Between the winding and the brake of a servo motor, this housing fixes the shaft's rear bearing and carries the brake. From its front face: a 52 mm spigot 4.5 mm long, with a 50 x 1 O-ring, enters at the front, and the next housing, with a 52 mm socket 5 mm deep and a 50 x 1 O-ring, begins at 27.5 mm, both 55 mm square; the 26 x 8 mm bearing lies from 8 to 16 mm, clamped from the front by a plate on three M3 screws (radius 18 mm, first at 103.5°); the 45 mm brake sits at 18.5 mm, on a 21.96 mm pilot 1 mm long and three M2.5 screws (radius 19.5 mm, first at 83.5°). Lead ducts of 8 x 3.6 mm pass at radius 20.2 mm, at 37.5° and 157.5°, and M3 tie screws at (±23.3, 18.3) and (±18.3, −23.3). Seen from the rear, x runs to the right and y up, and angles run from x toward y. It takes 41 N across the shaft and 50 N rearward along it from the bearing, and 1.24 N m from the brake; 5,000 are needed a year.

Bearing, brake and leads all share one cross wall here. The piece is die cast in A380 in a plain open-and-shut die, since every pocket and window faces front or rear, and then turned from both sides.

- Bearing seat and front socket both open forward, so one clamping can turn them true to each other. That keeps the rotor central in the stator.
- A lip 22 mm in bore stops the bearing at 16 mm and also centres the brake's pilot from behind.
- The boss face lies 0.2 mm behind the bearing's face, so the plate clamps the bearing and not the boss.
- The plate's screws go in from the rear, with heads sunk 3.4 mm below the brake's seat.
- The web is 3 mm thick. Bosses add 2.5 mm where the brake's M2.5 screws need thread.
- Three equal windows are cast; two carry ducts.

The model, in build123d:

```python
"""Middle housing."""

from functools import cache
from math import cos, radians, sin, tan
from build123d import *

side = 55
corner_r = 4
stator_housing_l = 79
middle_l = 27.5
seam = 0.3
middle_z = stator_housing_l
stock = 0.6
draft = 0.5
core_draft = 2
short_draft = 3
lead_in = 0.5
tap_lead = 0.2
spigot_d, spigot_l, spigot_play, socket_l, room_d, front_room_d = 52, 4.5, 0.03, 5, 48, 50
seal_groove_d = 50.4
seal_groove_w = 1.3
seal_groove_at = 1.4
corner_far, corner_near = 23.3, 18.3
tie_at = [(corner_far, corner_near), (-corner_far, corner_near), (corner_near, -corner_far), (-corner_near, -corner_far)]
m3_clear = 3.4
m3_head_d = 6
m3_head_depth = 3.4
pocket_wall = 1.8
pocket_tip_r = 1.4
pocket_floor = 6
pocket_draft = 1.3
root_r = 0.6
rear_pocket_r = spigot_d / 2 + stock + 0.4
corners = [(1, 1), (-1, 1), (-1, -1), (1, -1)]
bearing_w = 8
teeth = 12
tooth_angle = 360 / teeth
coil_pin_angle = tooth_angle / 4
first_tooth = 2
phase_angles = [tooth_angle * (first_tooth - k) + coil_pin_angle for k in range(3)]
duct_angles = [phase_angles[1] + 120 * k for k in range(3)]
rear_od = 26
rear_bearing_z = 87
lip_d = 22
rear_boss_d, boss_face_r, web_t, brake_z, clamp_gap = 31, 22.5, 3, 97.5, 0.2
screw_r, boss_r, brake_boss_h, brake_boss_radii = 18, 3.1, 2.5, (14, 22.6)
brake_screw_angle, retainer_angle = duct_angles[0] + 46, duct_angles[0] + 66
window_radii, window_angle = (16.2, 23), 52
brake_circle_r = 19.5
brake_seat_r = 22.9
UP = (Align.CENTER, Align.CENTER, Align.MIN)
CUT = Mode.SUBTRACT


def polar(r, angle):
    return r * cos(radians(angle)), r * sin(radians(angle))


def three(angle, r=screw_r):
    """Three places, evenly spaced on a circle."""
    return [polar(r, angle + 120 * k) for k in range(3)]


def slope(length, angle=core_draft):
    return length * tan(radians(angle))


def half_section(*points, plane=Plane.XZ):
    """A closed outline of (radius, z) points, to revolve."""
    with BuildSketch(plane) as outline:
        Polygon(*points, align=None)
    return outline.sketch


def kidney(radii, angle, at):
    """A window between two radii, so many degrees wide, round the direction at."""
    with BuildSketch() as window:
        Circle(radii[1])
        Circle(radii[0], mode=CUT)
        Polygon((0, 0), polar(side, at - angle / 2), polar(side, at + angle / 2), align=None, mode=Mode.INTERSECT)
        fillet(window.vertices(), 2)
    return window.sketch


def circles(builder, *levels):
    """The round edges that lie at these places along z."""
    return builder.edges().filter_by(GeomType.CIRCLE).filter_by(lambda edge: any(abs(edge.arc_center.Z - z) < 0.01 for z in levels))


def corner_pockets(inner_r, signs, start, end, taper=pocket_draft):
    """Cored voids between the round wall and the square wall, from the face at z = start to a floor at z = end."""
    reach = side / 2 - pocket_wall
    with BuildPart() as pockets:
        with BuildSketch(Plane.XY.offset(start)) as outline:
            with Locations([(sx * (reach + 1) / 2, sy * (reach + 1) / 2) for sx, sy in signs]):
                Rectangle(reach - 1, reach - 1)
            Circle(inner_r, mode=CUT)
            fillet(outline.vertices(), pocket_tip_r)
        extrude(amount=end - start, taper=taper)
        fillet(pockets.edges().filter_by_position(Axis.Z, end - 0.01, end + 0.01), root_r)
    return pockets.part


def spigot_stock(z):
    """Section of a cast spigot on the face at z."""
    r, end = spigot_d / 2 + stock, z + spigot_l + stock
    return half_section((0, z), (r + slope(spigot_l), z), (r, end), (0, end))


def spigot_cut(z):
    """What the lathe takes from a rear face at z: it leaves the spigot, its seal groove and its lead-in."""
    r, end, groove = (spigot_d - spigot_play) / 2, z + spigot_l, z + seal_groove_at
    return half_section((side, z), (r, z), (r, groove), (seal_groove_d / 2, groove), (seal_groove_d / 2, groove + seal_groove_w), (r, groove + seal_groove_w),
                        (r, end - lead_in), (r - lead_in, end), (0, end), (0, end + 2), (side, end + 2))


def socket_core(room_r, depth):
    """Points of the core that forms a socket and the room behind it, out to that depth."""
    r = spigot_d / 2 - stock
    return [(0, -stock), (r + slope(socket_l) / 2, -stock), (r - slope(socket_l) / 2, socket_l - stock), (room_r, socket_l - stock), (room_r - slope(depth - socket_l), depth)]


def socket_cut():
    """What the lathe takes from a front face at z = 0: it leaves the socket with a lead-in for the seal."""
    r = spigot_d / 2
    return half_section((0, -2), (side, -2), (side, 0), (r + 0.3, 0), (r, 0.8), (r, socket_l), (0, socket_l))


@cache
def cast_middle_housing():
    end, seat = middle_l + spigot_l + stock, brake_z - middle_z
    web, boss = seat - web_t, rear_bearing_z + clamp_gap - middle_z - stock
    lip, rear_r = rear_bearing_z + bearing_w - middle_z - stock, room_d / 2 - slope(end - seat)
    with BuildPart() as casting:
        with BuildSketch(Plane.XY.offset(-stock)):
            RectangleRounded(side, side, corner_r)
        extrude(amount=stock + middle_l - seam, taper=draft)
        extrude(casting.faces().sort_by(Axis.Z)[-1], seam + stock, taper=45)
        revolve(spigot_stock(middle_l), Axis.Z)
        revolve(half_section(*socket_core(front_room_d / 2, web), (0, web)), Axis.Z, mode=CUT)
        revolve(half_section((0, end), (room_d / 2, end), (rear_r, seat + stock), (0, seat + stock)), Axis.Z, mode=CUT)
        fillet(circles(casting, web, seat + stock), root_r)
        # Bearing boss with three lobes for the retainer's screws, and three lower ones for the brake's
        with BuildSketch(Plane.XY.offset(web)):
            with PolarLocations(screw_r - 1.5, 3, retainer_angle):
                SlotCenterToCenter(3, 2 * (boss_r + slope(web - boss)))
        extrude(amount=boss - web, taper=core_draft)
        for k in range(3):
            extrude(Plane.XY.offset(web) * kidney(brake_boss_radii, 1.6 * (retainer_angle - brake_screw_angle), brake_screw_angle + 6 + 120 * k), -brake_boss_h, taper=short_draft)
        with Locations((0, 0, boss)):
            Cone(rear_boss_d / 2, rear_boss_d / 2 + slope(web - boss), web - boss, align=UP)
        with Locations([(x, y, seat + stock - m3_head_depth) for x, y in three(retainer_angle)]):  # cored leads of the counterbores
            Cone(m3_head_d / 2 - 0.6, m3_head_d / 2 - 0.3, m3_head_depth, align=UP, mode=CUT)
        revolve(half_section((0, boss), (rear_od / 2 - stock + 0.2, boss), (rear_od / 2 - stock - 0.2, lip), (lip_d / 2 - stock, lip), (lip_d / 2 - stock - 0.2, seat + stock), (0, seat + stock)), Axis.Z, mode=CUT)
        # Windows for the lead ducts
        for angle in duct_angles:
            extrude(Plane.XY.offset(web) * kidney(window_radii, window_angle, angle), web_t + stock, taper=3, mode=CUT)
        add(corner_pockets(rear_pocket_r, corners, middle_l + stock, pocket_floor), mode=CUT)
    return casting.part


seat, boss, lip = brake_z - middle_z, rear_bearing_z + clamp_gap - middle_z, rear_bearing_z + bearing_w - middle_z
with BuildPart() as housing:
    add(cast_middle_housing())
    revolve(socket_cut(), Axis.Z, mode=CUT)
    revolve(spigot_cut(middle_l), Axis.Z, mode=CUT)
    # Face of the boss, bearing seat, lip and brake seat
    revolve(half_section((0, socket_l), (boss_face_r, socket_l), (boss_face_r, boss), (rear_od / 2 + lead_in, boss), (rear_od / 2, boss + lead_in), (rear_od / 2, lip), (lip_d / 2, lip),
                         (lip_d / 2, seat - 0.3), (lip_d / 2 + 0.3, seat), (brake_seat_r, seat), (brake_seat_r, seat + 2), (0, seat + 2)), Axis.Z, mode=CUT)
    with Locations([(x, y, seat) for x, y in three(retainer_angle)]):
        CounterBoreHole(m3_clear / 2, m3_head_d / 2, m3_head_depth, seat - boss)
    with Locations([(x, y, seat) for x, y in three(brake_screw_angle, brake_circle_r)]):
        CounterSinkHole(1.25, 1.25 + tap_lead, web_t + brake_boss_h, 90)
    with Locations(tie_at):
        Cylinder(m3_clear / 2, pocket_floor + 1, align=UP, mode=CUT)

result = housing.part
```
